Eight spring contacts in an RJ45 port end in thin free tips; each must stay in line with its groove in the plug. Design the piece that guides them.

Take y from the port's face and z from the nose's underside, in mm. The strips, at 1.02 pitch about the middle, are 0.45 wide, narrowing to 0.3 at the end, y 2.2. They come up from behind at 25° and rest with their ends at z 10.4 to 10.8. A plug lifts the ends by up to 2.5.

The piece goes in from behind, into a bay 12.2 wide from z 11.3 to 14.8 whose floor is open over the middle 9. The front wall is at y 1.15, and a contact holder follows at y 4.2. It must never be squeezed between them. The plug's top passes at z 10.2. Side forces are slight. V-0 plastic; 2,000,000 a year.

At 1.02 mm pitch, slots wide enough for a 0.45 mm strip leave teeth of less than half a millimetre. That calls for a plastic that flows easily, so this is V-0 nylon 6, injection moulded.

The slots are 0.56 mm wide at their front end, which gives a strip 0.055 mm a side. They widen with draft toward the rear, where the core's blades draw out, and open to 0.76 mm over the last 0.5 mm as a lead-in for the tips. They run up to z 13.9, 3 mm above the resting tips, so a lifted tip does not strike.

The upper body is 12.1 mm wide and sits on the bay's floor. The middle, 8.8 mm wide, drops through the opening to z 10.3, to catch the tips at rest and still clear the plug. From y 1.15 to 4.0 it leaves 0.2 mm of end play before the holder.

The part in CadQuery (millimetres):

```python
"""Comb."""

from math import radians, tan
import cadquery as cq

EDGE_R = 0.3
DRAFT, PLAY, SNUG = 0.5, 0.1, 0.02
SLOPE = tan(radians(DRAFT))
CATCH_Y = 2.4
PINS, PITCH = 8, 1.02
WALL = 1.3
WELL_W = 9
BAY_W = 12.2
RAIL_Z = 11.3
BAY_TOP = 14.8
FACE_WALL = 1.15  # before the comb
STRIP_T = 0.3
LEVEL_Z = (11.5, 9.5)
HOLDER_Y = 4.2
HOLDER_W, RUNNER_Z = BAY_W - PLAY, LEVEL_Z[0] - STRIP_T / 2
COMB_Z, COMB_BACK, COMB_TOP, COMB_SLOT, COMB_MOUTH, COMB_LEAD = 10.3, 0.6, 13.9, 0.56, 0.76, 0.5
COMB_ROOM = 0.2  # its end play, so that front wall and holder never squeeze it
COMB_Y = HOLDER_Y - COMB_ROOM


def block(width, z0, z1, wide_end, narrow_end, at=None, radius=0):
    """A block along y with draft, which has these sizes at y = at (its narrow end if left out)."""
    grow = 2 * SLOPE * (wide_end - (narrow_end if at is None else at))
    section = cq.Sketch().rect(width + grow, z1 - z0 + grow)
    if radius:
        section = section.vertices().fillet(radius).reset()
    return (
        cq.Workplane("XZ", origin=(0, wide_end, (z0 + z1) / 2))
        .placeSketch(section)
        .extrude(wide_end - narrow_end, taper=DRAFT)
    )


comb = block(HOLDER_W, RUNNER_Z, BAY_TOP - SNUG, COMB_Y, FACE_WALL, at=CATCH_Y, radius=EDGE_R)  # on the rails
comb = comb.union(block(WELL_W - 2 * PLAY, COMB_Z, RAIL_Z + WALL, COMB_Y, FACE_WALL))  # between them

# drafted slots with a lead-in
flank = [
    (COMB_SLOT / 2, FACE_WALL + COMB_BACK),
    (COMB_SLOT / 2 + (COMB_Y - FACE_WALL) * SLOPE, COMB_Y - COMB_LEAD),
    (COMB_MOUTH / 2, COMB_Y),
]
slot = (
    cq.Workplane("XY")
    .polyline(flank + [(-x, y) for x, y in flank[::-1]])
    .close()
    .extrude(COMB_TOP)
    .val()
)
slots = cq.Workplane("XY").rarray(PITCH, 1, PINS, 1).eachpoint(lambda loc: slot.moved(loc))

result = comb.cut(slots)
```
